Pulling out of a septum, a sampling needle lifts the vial with up to 75 N. Design the fixed part that holds it down.

Datum: needle axis at the cap tops; x right, y back. The cap is 18 mm across, its opening 8, the needle's sleeve 2.4. Caps pass below as the rack turns, and rise 2.2 mm when it is lifted off towards −y. At its lowest, the needle's 4.5 mm head reaches z 7.5 and a 14 mm fitting z 19; a port rises from the head to the right at 45°. The carriage moves behind y 26, within x ±20; above the fitting, its 28 mm valve stands further forward and comes down to z 40.5.

Mount on the column's right side: face x 30, y 50 to 70, groove for M4 nuts at y 60, free to z 70. The needle varies by 1 mm in y. A grommet (groove 8 × 1.5 mm) sits at y 91, z 25.5. Solvent drips. 120 a year.

The foot has to lie between caps that rise to 2.2 mm and a needle head that comes down to 7.5. In 1.5 mm sheet with its underside at 4.5, it fills 4.5 to 6.0 and clears both.

Stainless 304 is laser-cut and folded: a flange on the column, an arm turned in by 62 degrees, and the foot folded forward from the arm's lower edge. The arm stands on edge, so the 75 N bends it the stiff way, and it passes behind the 14 mm fitting. The flange's height is set by its free strip between arm and column. The 75 N act 30.75 mm beside it and twist it with 2.3 N m; at 17.5 × 1.5 mm that would make 176 MPa of shear, and 304 yields at about 130. So the top edge of this strip and of the arm's root stands at z 44, nearly level with the flange at the column: 34 mm high, the strip sees 90 MPa. From there the arm's top edge falls towards the foot; where it is above z 40.5, it stays 12 mm to the right of the valve. The foot and its bend are soft and need a pull test.

The foot's hole is 8 mm, like the cap's opening, so the foot presses on the cap's rim and stays 2.8 mm clear of the sleeve. It is drilled after folding, as bends shift a hole, and sunk to 9.5 mm on top. Two slots let the flange slide 1.25 mm each way in y. The front edge turns up by 30 degrees and leads returning caps under the foot.

CAD program (CadQuery, mm):

```python
"""Stripper. Holds the vial down while the needle comes out.

Drawn in its place in the machine: the brief's datum lies at (0, 165, 130), with the axes the same way.
"""

import math
import cadquery as cq

CLEAR = {2: 2.4, 3: 3.4, 4: 4.5, 5: 5.5}  # clearance holes by thread
LEAD_IN = 0.5
SHEET = 1.5  # bent at an inner radius of one thickness
RELIEF = 1  # the toe's section begins this far behind its bend
VIAL_R = 165
CAP_OPENING = 8
CELL = 20
COLUMN_X = 10
COLUMN_Y = 225
COLUMN_SIDE = COLUMN_X + CELL
STRIPPER_SCREWS, STRIPPER_EYE, EYE_D = (144.5, 166), (256, 155.5), 8
STRIPPER_TRAVEL = 2.5
STRIPPER_ROOT, STRIPPER_BEND, STRIPPER_Z = 190, 62, 134.5  # the foot's underside is 4.5 over the caps, which rise 2.2 when the rack is lifted off
STRIPPER_ROOT_Z, ARM_L, ARM_TIP_Z, ARM_FOOT = (140, 174), 30, 142, 12  # the root is 34 high, as the needle's pull twists the strip between arm and column
STRIPPER_OUTLINE = [(239, 176, 6), (268, 162, 8), (268, 148, 8), (246, 134, 6), (214, 136, 10)]  # y, z, corner radius
FOOT_HOLE, FOOT_FUNNEL, FOOT_R = CAP_OPENING, 9.5, 6.5  # the foot bears on the cap's rim, and stands 2.8 clear of the needle's sleeve all round
TOE_ANGLE, TOE_L = 30, 6.5  # the foot's turned-up toe leads the caps under it


def polar(r, angle):
    return r * math.cos(math.radians(angle)), r * math.sin(math.radians(angle))


def bent_section(outside, t):
    """The section of a sheet whose bends all turn left along its outside line, at an inner radius of t."""
    points = [cq.Vector(*p) for p in outside]
    normals = [cq.Vector(0, 0, 1).cross(b - a).normalized() for a, b in zip(points, points[1:])]
    pairs = zip([normals[0], *normals], [*normals, normals[-1]])
    inside = [p + (m + n) * (t / (1 + m.dot(n))) for p, (m, n) in zip(points, pairs)]
    corners = [[(p.x, p.y, radius)[:3 if 0 < k < len(side) - 1 else 2] for k, p in enumerate(side)] for side, radius in ((points, 2 * t), (inside, t))]
    return rounded(corners[0] + corners[1][::-1])


def rounded(corners):
    """A polygon of (u, v) or (u, v, corner radius)."""
    outline = cq.Sketch().polygon([c[:2] for c in [*corners, corners[0]]])
    for u, v, r in (c for c in corners if len(c) == 3):
        outline.reset().vertices(cq.selectors.NearestToPointSelector((u, v, 0))).fillet(r)
    return outline.reset()


low, high = STRIPPER_ROOT_Z
centre, out = cq.Vector(COLUMN_SIDE - SHEET, STRIPPER_ROOT, 0), cq.Vector(*polar(1, -STRIPPER_BEND), 0)
arm = cq.Plane(centre + out * (2 * SHEET), (*polar(1, 270 - STRIPPER_BEND), 0), (0, 0, 1))  # x along the arm, y out of its front
across = cq.Workplane(cq.Plane(arm.origin, arm.yDir, arm.xDir))
needle = arm.toLocalCoords(cq.Vector(0, VIAL_R, 0))
heel, foot_z = ARM_L - ARM_FOOT, STRIPPER_Z + 2 * SHEET
ball, end, front, back = heel + 8, needle.x + FOOT_R, needle.y + FOOT_R, needle.y - FOOT_R
notch = SHEET + LEAD_IN  # relieves the end of the foot's bend
kink, (ahead, rise) = front + 2 * SHEET * math.tan(math.radians(TOE_ANGLE) / 2), polar(TOE_L, TOE_ANGLE)

flange = (
    cq.Workplane("YZ", origin=(COLUMN_SIDE, 0, 0))
    .placeSketch(rounded([(STRIPPER_ROOT, low), *STRIPPER_OUTLINE[::-1], (STRIPPER_ROOT, high)]))
    .extrude(SHEET)
    .pushPoints([(COLUMN_Y, z) for z in STRIPPER_SCREWS])
    .slot2D(STRIPPER_TRAVEL + CLEAR[4], CLEAR[4])
    .cutBlind(SHEET)
    .pushPoints([STRIPPER_EYE])
    .circle(EYE_D / 2)
    .cutBlind(SHEET)
)
root_bend = (
    cq.Workplane("XZ", origin=centre.toTuple())
    .moveTo(SHEET, low)
    .rect(SHEET, high - low, centered=False)
    .revolve(STRIPPER_BEND, (0, 0, 0), (0, -1, 0))
)
strip = (
    cq.Workplane(cq.Plane(arm.origin, arm.xDir, arm.yDir * -1))
    .polyline([(0, low), (heel, foot_z + LEAD_IN), (heel, foot_z), (ARM_L, foot_z), (ARM_L, ARM_TIP_Z), (0, high)])
    .close()
    .extrude(SHEET)
)
(outer_u, outer_v), (inner_u, inner_v) = polar(2 * SHEET, 225), polar(SHEET, 225)
foot_bend = (
    across.workplane(offset=heel)
    .moveTo(-SHEET, foot_z)
    .threePointArc((SHEET + outer_u, foot_z + outer_v), (SHEET, STRIPPER_Z))
    .lineTo(SHEET, STRIPPER_Z + SHEET)
    .threePointArc((SHEET + inner_u, foot_z + inner_v), (0, foot_z))
    .close()
    .extrude(ARM_FOOT)
)
foot = (
    cq.Workplane(arm)
    .workplane(offset=STRIPPER_Z)
    .placeSketch(rounded([(heel, SHEET), (ARM_L, SHEET), (ARM_L, notch), (ARM_L + SHEET, notch), (ARM_L + SHEET + notch - back, back, 3), (end, back, 6),
                          (end, front - RELIEF), (ball, front - RELIEF), (heel, 3 * SHEET)]))
    .extrude(SHEET)
)
toe = (
    across.workplane(offset=ball)
    .placeSketch(bent_section([(front - RELIEF, STRIPPER_Z), (kink, STRIPPER_Z), (kink + ahead, STRIPPER_Z + rise)], SHEET))
    .extrude(end - ball)
)

result = (
    flange.union(root_bend)
    .union(strip)
    .union(foot_bend)
    .union(foot)
    .union(toe)
    .copyWorkplane(cq.Workplane("XY", origin=(0, 0, STRIPPER_Z + SHEET)))
    .pushPoints([(0, VIAL_R)])
    .cskHole(FOOT_HOLE, FOOT_FUNNEL, 90)
)
```
